The foremost road wheel on each side hangs on a trailing arm, which this note is about. Take the pivot as zero, x toward the wheel, y to the arm's upper side.

- Pivot: a bronze bush, 24 mm outside and 40 long, pressed in; it turns on a fixed post.
- Wheel axle at x 160: two sealed bearings, 47 mm outside and 14 wide, 10 mm apart. Wheel discs run 22 mm to either side of the middle plane; track lugs pass 51 mm from the axle.
- Absorber eye at x 40, y 14: 19 mm across, 15.7 wide, on a 10 x 36 mm pin. The absorber stands nearly square to the arm.
- Buffer: 30 mm round, meets the upper edge at x 80 after 11 degrees of lift.

A stair's edge can put 1.23 kN on the wheel. Mud, water and grit are normal. A hundred are needed a year.

At a hundred a year a forging die wouldn't pay, so the arm is milled from 6061-T6 block. It is 38 mm thick, which leaves 3 mm to each wheel disc and lets the 40 mm bush stand 1 mm proud at both ends.

The 60 mm hub leaves 21 mm to the track lugs. Its bearing seats are bored 14 mm deep from both faces, to a 10 mm land that keeps the outer rings apart.

The absorber's eye sits in a slot 16.4 mm wide, between two cheeks of 10.8 mm, so its pin is held on both sides. The slot's floor is 11 mm from the pin's centre and clears the 9.5 mm radius of the eye. Below it, 17 mm of the 28 mm shank remain. There 1.23 kN × 120 mm gives at most 80 MPa, with the cheeks ignored.

The upper edge stays flat at x 80 for the buffer. Fillets of 9.5 mm join shank, hub and bosses.

CAD program (FreeCAD, mm):

```python
"""Front arm. The wheel's axle is at the origin and the pivot at x = -160; the arm's upper side faces -y, and one side face lies at z = 0."""

import math
import FreeCAD as App
import Part
from FreeCAD import Vector

ARM_L = 192
FRONT_ARM_L = 160
ARM_T = 38
ARM_W = 28
ARM_BOSS = 34
ARM_HUB = 60
EAR_D, CLEVIS, EYE_PIN = 22, (32, 16.4, 11), (10, 36)  # the absorber's lower eye sits in a slot of the arm: length, width and depth
ARMS = [(ARM_L, 9, 56, 134, 86), *[(ARM_L, 16, 56, 134, 86)] * 5, (FRONT_ARM_L, 11, 80, 40, 130)]
WHEEL_SEAT = 46.99


def section(*points):
    """The half section of a turned piece, as (diameter, z)."""
    spots = [Vector(d / 2, 0, z) for d, z in points]
    return Part.Face(Part.makePolygon(spots + spots[:1]))


def turned(face):
    return face.revolve(Vector(0, 0, 0), Vector(0, 0, 1), 360)


def both_ends(half):
    """A half section (diameter, z), mirrored about z = 0."""
    return [*half, *((d, -z) for d, z in reversed(half))]


def neck(x, y, d, side, way, radius=9.5):
    """The fillet from a round of the arm to the shank's edge: its start on the round, its middle and its end on the edge.

    side is the sign of the edge's y, way the direction along x in which the shank leaves the round.
    """
    middle = Vector(x, y, 0)
    cy = side * (ARM_W / 2 + radius)
    centre = Vector(x + way * math.sqrt((d / 2 + radius) ** 2 - (cy - y) ** 2), cy, 0)
    on_round = middle + (centre - middle) * (d / 2 / (d / 2 + radius))
    on_edge = Vector(centre.x, side * ARM_W / 2, 0)
    bisector = (on_round - centre) + (on_edge - centre)
    return [on_round, centre + bisector * (radius / bisector.Length), on_edge]


def arm_outline(length, eye):
    ear = (eye - length, -ARM_W / 2, EAR_D)
    boss = (-length, 0, ARM_BOSS)
    hub = (0, 0, ARM_HUB)
    boss_low = neck(*boss, -1, 1)
    ear_left = neck(*ear, -1, -1)[::-1]
    ear_right = neck(*ear, -1, 1)
    hub_low = neck(*hub, -1, -1)[::-1]
    hub_high = neck(*hub, 1, -1)
    boss_high = neck(*boss, 1, 1)[::-1]
    curves = [
        Part.Arc(*boss_low),
        Part.LineSegment(boss_low[2], ear_left[0]),
        Part.Arc(*ear_left),
        Part.Arc(ear_left[2], Vector(eye - length, -ARM_W / 2 - EAR_D / 2, 0), ear_right[0]),
        Part.Arc(*ear_right),
        Part.LineSegment(ear_right[2], hub_low[0]),
        Part.Arc(*hub_low),
        Part.Arc(hub_low[2], Vector(ARM_HUB / 2, 0, 0), hub_high[0]),
        Part.Arc(*hub_high),
        Part.LineSegment(hub_high[2], boss_high[0]),
        Part.Arc(*boss_high),
        Part.Arc(boss_high[2], Vector(-length - ARM_BOSS / 2, 0, 0), boss_low[0]),
    ]
    return Part.Face(Part.Wire([c.toShape() for c in curves]))


def clevis_slot(length, eye):
    """The slot, from its floor out through the arm's upper side."""
    corner = Vector(eye - length - CLEVIS[0] / 2, CLEVIS[2] - ARM_W / 2 - ARM_W, ARM_T / 2 - CLEVIS[1] / 2)
    slot = Part.makeBox(CLEVIS[0], ARM_W, CLEVIS[1], corner)
    return slot.makeFillet(5.5, [e for e in slot.Edges if e.BoundBox.YLength > ARM_W / 2])


length = FRONT_ARM_L
eye = ARMS[-1][3]

arm = arm_outline(length, eye).extrude(Vector(0, 0, ARM_T))
arm = arm.cut(clevis_slot(length, eye))
arm = arm.cut(Part.makeCylinder((EYE_PIN[0] - 0.03) / 2, ARM_T, Vector(eye - length, -ARM_W / 2, 0)))
bush_seat = section((0, 0), (25, 0), (24, 0.5), (24, ARM_T - 0.5), (25, ARM_T), (0, ARM_T))
arm = arm.cut(turned(bush_seat).translated(Vector(-length, 0, 0)))
seats = section((0, ARM_T / 2), (0, -ARM_T / 2), *reversed(both_ends([(WHEEL_SEAT + 1, ARM_T / 2), (WHEEL_SEAT, ARM_T / 2 - 0.5), (WHEEL_SEAT, 5), (41, 5)])))
arm = arm.cut(turned(seats).translated(Vector(0, 0, ARM_T / 2)))  # two 6204 bearings

result = arm
Part.show(result)
```
